Technicians reach through an opening in the back of a serving robot's skirt to free its whole figure, skirt included, from the mast inside, and this cover closes the opening the rest of the time. The opening is 160 mm wide and reaches from 800 to 958 mm above the floor, with corner radii of 58 mm below and 75 above. The skirt there curves both ways, and guests see it from behind, so the cover should continue its surface and colour. A ledge lies 3.15 mm under the outer surface all round, with two M4 nuts, whose axes stand square to the skirt and cross its outer surface 69 mm to either side of the middle at a height of 875. Splashes and wiping are the only loads. It must come off with a hex key and go back without adjustment; 400 are made a year.

The cover must match a double curve, so it is formed from ABS sheet to the skirt's own surface, then routed and painted. A flat or singly bent sheet would stand off at the edges.

At 3 mm it fills the depth over the ledge and lies flush. I leave a gap of 1 mm all round, so the cover is 158 mm wide and 156 high, with radii of 57 and 74. That takes up the spread of two formed and painted parts without rubbing.

Two screws are enough for so small a cover, since the ledge supports its edge everywhere. They sit at the widest place, where the sides are straight, in 4.5 mm holes with nearly 8 mm of material outside them. The holes' play takes up small errors in the nuts' places, so nothing has to be adjusted.

The part in build123d (millimetres):

```python
"""Waist hatch."""

import functools
import math
from build123d import *

LEFT, RIGHT = 1, -1
SIDES = (LEFT, RIGHT)
FIGURE = [
    (10, -262, 262, 262, 2), (60, -266, 266, 266, 2), (150, -269, 269, 269, 2), (300, -255, 253, 259, 2),
    (450, -233, 229, 238, 2), (600, -204, 196, 205, 2), (750, -166, 153, 161, 2), (870, -127, 108, 120, 2),
    (940, -103, 84, 100, 2.1), (990, -94, 74, 93, 2.3), (1040, -98, 72, 97, 2.7), (1110, -124, 79, 113, 3.7),
    (1180, -149, 85, 126, 4.2), (1232, -157, 70, 132, 4.2), (1262, -154, 44, 120, 3.3), (1284, -145, 15, 86, 2.5),
    (1303, -131, -12, 54, 2.1), (1320, -118, -28, 39, 2), (1338, -114, -30, 36, 2), (1351, -118, -20, 39, 2),
    (1365, -128, 0, 47, 2), (1400, -149, 17, 64, 2), (1440, -166, 26, 79, 2), (1478, -171, 26, 84, 2),
    (1512, -161, 15, 76, 2), (1538, -138, -7, 56, 2), (1554, -104, -34, 29, 2), (1560, -72, -62, 5, 2),
]
HEM_Z = 30
WAIST_Z = 990
NECK_Z = 1322
WALL = 3
WAIST_HATCH = (160, 800, 958, 58, 75)
BATTERY_HATCH = (260, 110, 465, 25, 25)
HATCH_GAP = 1
WAIST_HATCH_SCREWS = [(side * 69, 875) for side in SIDES]  # y, z
BATTERY_HATCH_SCREWS = [(side * 95, z) for side in SIDES for z in (121, 454)]
ARM_LEAN = 20
SLEEVE_X = -19
SLEEVE_Z = 1145
SHOULDER_Z = 1220
SHOULDER_X = SLEEVE_X - (SHOULDER_Z - SLEEVE_Z) * math.tan(math.radians(ARM_LEAN))
SEAM_TILT = math.degrees(math.atan2(-SHOULDER_X, SHOULDER_Z - WAIST_Z))
HEAD_SEAM_X = (WAIST_Z - NECK_Z) * math.tan(math.radians(SEAM_TILT))  # the shells are formed in halves, which meet on the widest line
CLEAR = {3: 3.4, 4: 4.5, 5: 5.5, 6: 6.6, 8: 9}


def flow(rows):
    """A row for each s from 0 to 1, on curves that pass through the given rows and never overshoot them."""
    steps = [math.dist(a[:-1], b[:-1]) for a, b in zip(rows, rows[1:])]
    rates = [[(v - u) / h for u, v in zip(a, b)] for a, b, h in zip(rows, rows[1:], steps)]
    means = [[2 * p * q / (p + q) if p * q > 0 else 0 for p, q in zip(a, b)] for a, b in zip(rates, rates[1:])]
    slopes, whole = [rates[0], *means, rates[-1]], sum(steps)

    def row(s):
        s, k = s * whole, 0
        while k < len(steps) - 1 and s > steps[k]:
            s, k = s - steps[k], k + 1
        t, h = s / steps[k], steps[k]
        return [(1 + 2 * t) * (1 - t) ** 2 * a + t * (1 - t) ** 2 * h * p + t * t * (3 - 2 * t) * b + t * t * (t - 1) * h * q
                for a, b, p, q in zip(rows[k], rows[k + 1], slopes[k], slopes[k + 1])]
    return row


def oval(turn, fullness):
    """Flatter than an ellipse where a half shell's crown lies, and round at the seam, so that it leaves its tool."""
    across = math.sin(turn)
    return math.copysign(math.sqrt(1 - abs(across) ** fullness), math.cos(turn)), across


def solve(rising, value, low=0.0, high=1.0):
    """Where a rising function takes a value."""
    for _ in range(40):
        middle = (low + high) / 2
        low, high = (middle, high) if rising(middle) < value else (low, middle)
    return low


def seam_x(z):
    """The widest line: upright on skirt and head, leaning back through the shoulders between them."""
    return max(HEAD_SEAM_X, min(0, (WAIST_Z - z) * math.tan(math.radians(SEAM_TILT))))


def trunk(rows):
    """The surface through level sections, as a point for each s along it and each turn round it."""
    row = flow(rows)

    def point(s, turn):
        z, back, front, half, fullness = row(s)
        u, v = oval(turn, fullness)
        seam = seam_x(z)
        return Vector(seam + u * (front - seam if u > 0 else seam - back), v * half, z)
    return point


figure = trunk(FIGURE)


def outward(surface, s, turn, step=0.002):
    round_it = surface(s, turn + 0.01) - surface(s, turn - 0.01)
    return round_it.cross(surface(s + step, turn) - surface(s - step, turn)).normalized()


@functools.cache
def lofted(surface, inset=0.0, start=0.0, end=1.0, sections=36, around=36):
    """The solid that lies an even distance inside a surface."""
    rings = []
    for i in range(sections):
        s = start + (end - start) * i / (sections - 1)
        turns = [2 * math.pi * k / around + 2.1 for k in range(around)]
        ring = [surface(s, t) - outward(surface, s, t, (end - start) / sections / 4) * inset for t in turns]
        if i in (0, sections - 1):
            across = (surface(s, 0) - surface(s, math.pi)).cross(surface(s, math.pi / 2) - surface(s, -math.pi / 2))
            ring = [p.project_to_plane(Plane(sum(ring, Vector()) / around, z_dir=across)) for p in ring]
        rings.append(Wire([Edge.make_spline(ring, periodic=True, parameters=list(range(around + 1)))]))
    return Solid.make_loft(rings)


def level(z):
    return solve(lambda s: figure(s, 0).Z, z)


def figure_between(low, high, inset=0.0):
    """The figure, reaching a little past two heights."""
    return lofted(figure, inset, level(low - 16), level(high + 16), sections=64 if high - low > 100 else 20)


def on_figure(y, z, front=True, inset=0.0):
    """A place on the figure's front or back, with its z axis pointing out and its y axis up."""
    s = level(z)
    turn = solve(lambda t: figure(s, t).Y, y, -math.pi / 2, math.pi / 2)
    turn = turn if front else math.pi - turn
    out = outward(figure, s, turn)
    return Plane(figure(s, turn) - out * inset, x_dir=Vector(0, 0, 1).cross(out), z_dir=out).location


def drilled(place, d, depth=12):
    """A drill's path through a shell, square to it."""
    return Solid.make_cylinder(d / 2, 2 * depth, Plane(place).offset(-depth))


def hatch_outline(hatch, grow=0.0):
    """Seen from behind, in y and z."""
    width, low, high, below, above = hatch
    with BuildSketch() as outline:
        with Locations((0, (low + high) / 2)):
            Rectangle(width + 2 * grow, high - low + 2 * grow)
        fillet(outline.vertices().group_by(Axis.Y)[-1], above + grow)
        fillet(outline.vertices().group_by(Axis.Y)[0], below + grow)
    return outline.sketch


def through(outline, reach):
    """An outline in y and z, carried along x: forward from the head's seam, or back from x = 0."""
    return Solid.extrude(Plane.YZ.offset(HEAD_SEAM_X if reach > 0 else 0) * outline.face(), (reach, 0, 0))


HATCH_FIXINGS = {WAIST_HATCH: [on_figure(y, z, front=False) for y, z in WAIST_HATCH_SCREWS],
                 BATTERY_HATCH: [on_figure(y, z, front=False) for y, z in BATTERY_HATCH_SCREWS]}
hatch = WAIST_HATCH

with BuildPart() as part:
    add(figure_between(HEM_Z, WAIST_Z))
    add(through(hatch_outline(hatch, -HATCH_GAP), -400), mode=Mode.INTERSECT)
    add(figure_between(HEM_Z, WAIST_Z, WALL), mode=Mode.SUBTRACT)
    add([drilled(place, CLEAR[4]) for place in HATCH_FIXINGS[hatch]], mode=Mode.SUBTRACT)

result = part.part
```
